- Holds and covers the motor of a drone's spray pump. The motor turns a magnet ring, which drives the impeller through a closed cup.
- Datum: the cup's outer flange face, z along the pump's axis, away from the pump.
- Flange: 54 × 54 mm, with four M3 bolts at ±21 mm in both directions. Their heads, 5.5 mm wide, bear on this part.
- Magnet ring: 40 mm in diameter, from z = 2 to 28 mm; it turns at 8,000 rpm and must not touch.
- Cup: its closed nose, 29 mm in diameter, stands inside the ring up to z = 23 mm. The ring's bore is 30.4 mm, which leaves a gap of 0.7 mm. The cup's bolt holes are 3.4 mm.
- Motor: 36 mm in diameter, from z = 34 to 75. Its back has two M3 holes at ±12.5 mm and a central socket of 12 mm.
- Motor and ring weigh 0.27 kg; landings at 2 g.
- Splashed with chemicals and hosed down. The pump's axis lies level, with x upright; the motor itself is sealed.
- 40,000 a year.

The motor has threads only in its back, so the housing is a deep cup and the motor hangs from its end wall. The load is light, about 5 N at 2 g, but the magnet ring must stay centred. Glass-filled nylon is stiff enough for that with 2.2 mm walls.

The body is an octagon, 51 mm across flats at the flange. A square box of that width would cover the four bolts. Here each bolt faces a flat. Its head stands about 1.5 mm from the wall, and 0.35 mm from the rounding at the wall's foot.

The inside starts at 46.6 mm across flats and narrows with 1.5° of draft. It clears the magnet ring by more than 2 mm and still passes the motor, which goes in from the open end. The end wall has two screw holes and a 14 mm opening for the socket.

A 3 mm flange, as large as the cup's, takes the bolts. Inside corners are rounded to 1.2 mm where wall meets flange and end.

Only the screws place the ring. In 3.4 mm holes they would let it slip 0.6 mm aside: 0.4 mm between cup and housing, 0.2 mm between housing and motor. That would leave 0.1 mm of the gap to the cup, too little for moulding errors, and the ring could rub on the cup. The housing's six screw holes are therefore 3.2 mm wide, which cuts the slip to 0.4 mm: 0.3 mm between cup and housing, 0.1 mm at the motor. The two flanges are also bolted together in a jig that holds their edges flush within 0.1 mm; the ring then strays by 0.24 mm at most: 0.14 mm diagonally between the flanges, and 0.1 mm at the motor. That leaves 0.46 mm of the gap for moulding errors.

Nothing seals the flange against the cup, so hosing can drive water in, and without a drain it would stand round the magnet ring. The flange's face has two grooves 6 mm wide and 2 mm deep, from the inside to the edge, in the middle of the +x and -x sides. The housing is fitted with its two motor screws side by side, so that one groove lies lowest, whichever end of x is down. The draft slopes the floor toward it.

The model, in build123d:

```python
"""Pump housing. z = 0 is the middle of the pump; the brief's datum, the cup's flange face, lies at z = 41."""

import math
from build123d import *

DRAFT = 1.5
GUARD_WALL = 2.2
INSIDE_R = 1.2  # where the walls of a moulding meet
Z = Vector(0, 0, 1)
PUMP_HOLE = 3.2  # a close fit for M3, as only the screws centre the magnet ring
VOLUTE = (23, 38, 22)
PUMP_FLANGE = 27
PUMP_SCREW = 21
PUMP_END = 118
PUMP_DRAIN = (6, 2)  # the grooves' width and depth


def polar(r, angle):
    return r * math.cos(math.radians(angle)), r * math.sin(math.radians(angle))


def corners(w, h):
    return [(i * w / 2, j * h / 2) for i in (1, -1) for j in (1, -1)]


CUT = Mode.SUBTRACT


def outline(points, r=0):
    """A flat face through points (x, y), or (x, y, corner radius)."""
    clockwise = sum(a[0] * b[1] - a[1] * b[0] for a, b in zip(points, [*points[1:], points[0]])) < 0
    with BuildSketch(mode=Mode.PRIVATE) as sketch:
        Polygon(*[p[:2] for p in points[::-1 if clockwise else 1]], align=None)
        for p in points:
            if radius := p[2] if len(p) > 2 else r:
                fillet(sketch.vertices().sort_by_distance((*p[:2], 0))[0], radius)
    return sketch.face()


def oblong(x0, x1, y0, y1, r=0):
    return outline([(x0, y0), (x1, y0), (x1, y1), (x0, y1)], r)


def prism(face, height, plane=Plane.XY, draft=0.0):
    """A face drawn up from the plane, or down if height is negative; it narrows by the draft."""
    solid = Solid.extrude_taper(face, Z * abs(height), draft) if draft else Solid.extrude(face, Z * abs(height))
    return Plane(plane).location * (solid.mirror(Plane.XY) if height < 0 else solid) if isinstance(plane, Location) else prism(face, height, plane.location, draft)


def pad(face, height, plane=Plane.XY, draft=0.0, mode=Mode.ADD):
    """Extrudes; a pair of heights goes both ways from a parting plane."""
    add([prism(face, h, plane, draft) for h in (height if isinstance(height, tuple) else (height,))], mode=mode)


def cone(start, along, d, length, draft=0.0):
    plane, tip = Plane(start, z_dir=along), d / 2 - length * math.tan(math.radians(draft))
    return Solid.make_cone(d / 2, tip, length, plane) if draft else Solid.make_cylinder(d / 2, length, plane)


def boss(start, along, d, length, draft=0.0, mode=Mode.ADD):
    """A round boss; a list of starts or of directions gives a pattern."""
    starts, ways = (v if isinstance(v, list) else [v] for v in (start, along))
    add([cone(p, w, d, length, draft) for p in starts for w in ways], mode=mode)


def bore(start, along, d, length, draft=0.0):
    boss(start, along, d, length, draft, CUT)


def edges_at(part, z):
    """The edges that lie wholly at this level."""
    return part.edges().filter_by(lambda e: all(abs((e @ u).Z - z) < 0.001 for u in (0, 0.5, 1)))


def level(z):
    return Plane.XY.offset(z)


def octagon(flats, r):
    return outline([polar(flats / 2 / math.cos(math.pi / 8), 22.5 + 45 * k) for k in range(8)], r)


z = VOLUTE[1] + 3
with BuildPart() as part:
    pad(oblong(-PUMP_FLANGE, PUMP_FLANGE, -PUMP_FLANGE, PUMP_FLANGE, 6), 3, level(z))
    pad(octagon(51, 6), PUMP_END - z, level(z), DRAFT)
    fillet(part.faces().filter_by(Plane.XY).sort_by(Axis.Z)[1].inner_wires()[0].edges(), INSIDE_R)
    pad(octagon(51 - 2 * GUARD_WALL, 4), PUMP_END - GUARD_WALL - z, level(z), DRAFT, CUT)
    fillet(edges_at(part, PUMP_END - GUARD_WALL), INSIDE_R)
    bore([(*c, z) for c in corners(2 * PUMP_SCREW, 2 * PUMP_SCREW)], Z, PUMP_HOLE, 3)
    for y, d in ((12.5, PUMP_HOLE), (-12.5, PUMP_HOLE), (0, 14)):
        bore((0, y, PUMP_END), -Z, d, 3)
    wide, deep = PUMP_DRAIN  # one cut across the open end makes both grooves
    pad(oblong(-PUMP_FLANGE - 1, PUMP_FLANGE + 1, -wide / 2, wide / 2), deep, level(z), DRAFT, CUT)

result = part.part
```
